Inside a drone's right foam wing, this part holds a flat servo of 31 mm (spanwise) x 35 mm x 10 mm that stalls at 0.8 N m. From the servo's middle, four 2.2 mm tapping screws go down through 1.5 mm corner lugs at ±12.25 mm spanwise and ±14.25 mm fore and aft; the shaft leaves the outboard side with a 15 mm arm 3 mm clear of the case, which rests 24° aft of upright and swings about 26° each way; the lead leaves the inboard side 6 mm aft of the middle and ends in a plug 8 x 2.7 mm. The tray stands on a flat foam face 9.5 mm below the servo's middle, with the wing open above, and rain can get in; a 4 mm hole through the foam, under the servo's middle, drains it; 200 a year are needed.

At stall the arm pushes with 0.8 / 0.015 = 53 N, too much for screws in foam. The tray gives the screws solid plastic and spreads the force over a glued floor. PETG stands up to sun and wet, and the shape prints on its floor without support.

- The nest has 0.3 mm of play round the servo and walls of 1.6 mm.
- Four posts, 6.9 mm square, end just under the lugs. Their 1.9 mm pilot holes are 7 mm deep.
- A well beside the nest, about 40 mm long, gives arm and link room to swing aft. Just behind the nest its inboard wall is 1 mm thick, because the well's cut begins 0.9 mm outboard of the servo's side. Begun at the nest's 0.3 mm of play, the cut would leave 0.4 mm, a single line of print that may come out with gaps.
- The slot for the lead is 10 mm wide low down, so the plug passes, and 5 mm at the top. The servo can be changed without cutting the lead.
- A window in the 1 mm floor lets water out.

The model, in CadQuery:

```python
"""Right servo tray."""

import cadquery as cq

CHORD_Z = 44  # chord plane, where the foam halves meet
PRINT_PLAY = 0.3
WING_PLUG_AT = (131, 47.5)
LEAD_Y = WING_PLUG_AT[0]
LEAD_W = 10
LEAD_NOTCH_W = 5
SERVO_SIZE, SERVO_AT = (31, 35, 10), (170.5, 125, 53.5)
SERVO_LUG, SERVO_LUG_T = 6.5, 1.5
SERVO_HOLES = (SERVO_SIZE[0] - SERVO_LUG, SERVO_SIZE[1] - SERVO_LUG)
TRAY_WALL, WELL_W, WELL_L = 1.6, 16, 41
PILOT_D = 1.9


def block(x0, x1, y0, y1, z0, z1):
    return cq.Workplane("XY", origin=(x0, y0, z0)).box(x1 - x0, y1 - y0, z1 - z0, centered=False)


def tray_outline():
    """The servo's tray with the well for its arm, about the servo's middle."""
    x, y = (size / 2 + PRINT_PLAY + TRAY_WALL for size in SERVO_SIZE[:2])
    well = SERVO_SIZE[0] / 2 + WELL_W
    return [(-x, -y), (well, -y), (well, WELL_L - y + 2), (x - 2, WELL_L - y + 2), (x - 2, y), (-x, y)]


def make_left_servo_tray():
    """Stands on the joint face, about the servo's middle: a nest with four screw posts, and the well in which the arm swings."""
    top, floor = SERVO_AT[2] + SERVO_SIZE[2] / 2 - CHORD_Z, SERVO_AT[2] - SERVO_SIZE[2] / 2 - CHORD_Z
    x, y = (size / 2 + PRINT_PLAY for size in SERVO_SIZE[:2])
    well = tray_outline()[2]

    tray = cq.Workplane("XY").polyline(tray_outline()).close().extrude(top - 0.3).edges("|Z").fillet(1.6)
    tray = tray.cut(block(-x, x + 1, -y, y, 1, top))
    # 0.6 leaves the well 1 mm of wall behind the nest
    tray = tray.cut(block(x + 0.6, well[0] - 1, -y, well[1] - 1, 1, top).edges("|Z").fillet(2))

    posts = (
        cq.Workplane("XY")
        .rarray(SERVO_HOLES[0] + 1, SERVO_HOLES[1] + 1, 2, 2)
        .rect(SERVO_LUG + 0.4, SERVO_LUG + 0.4)
        .extrude(top - SERVO_LUG_T)
    )
    pilots = (
        cq.Workplane("XY", origin=(0, 0, top - SERVO_LUG_T))
        .rarray(*SERVO_HOLES, 2, 2)
        .circle(PILOT_D / 2)
        .extrude(-7)
    )
    tray = tray.union(posts).cut(pilots)
    tray = tray.cut(block(-8, 8, -y + 3, y - 3, 0, 1).edges("|Z").fillet(2))

    # open at the top for the lead, and wider below for its plug
    lead = (
        cq.Workplane("YZ", origin=(-x, LEAD_Y - SERVO_AT[1], 0))
        .polyline([
            (LEAD_W / 2, floor - 1),
            (LEAD_W / 2, floor + 4),
            (LEAD_NOTCH_W / 2, top - 2),
            (LEAD_NOTCH_W / 2, top),
            (-LEAD_NOTCH_W / 2, top),
            (-LEAD_NOTCH_W / 2, top - 2),
            (-LEAD_W / 2, floor + 4),
            (-LEAD_W / 2, floor - 1),
        ])
        .close()
        .extrude(TRAY_WALL + 1, both=True)
    )
    return tray.cut(lead)


result = make_left_servo_tray().mirror("YZ")
```
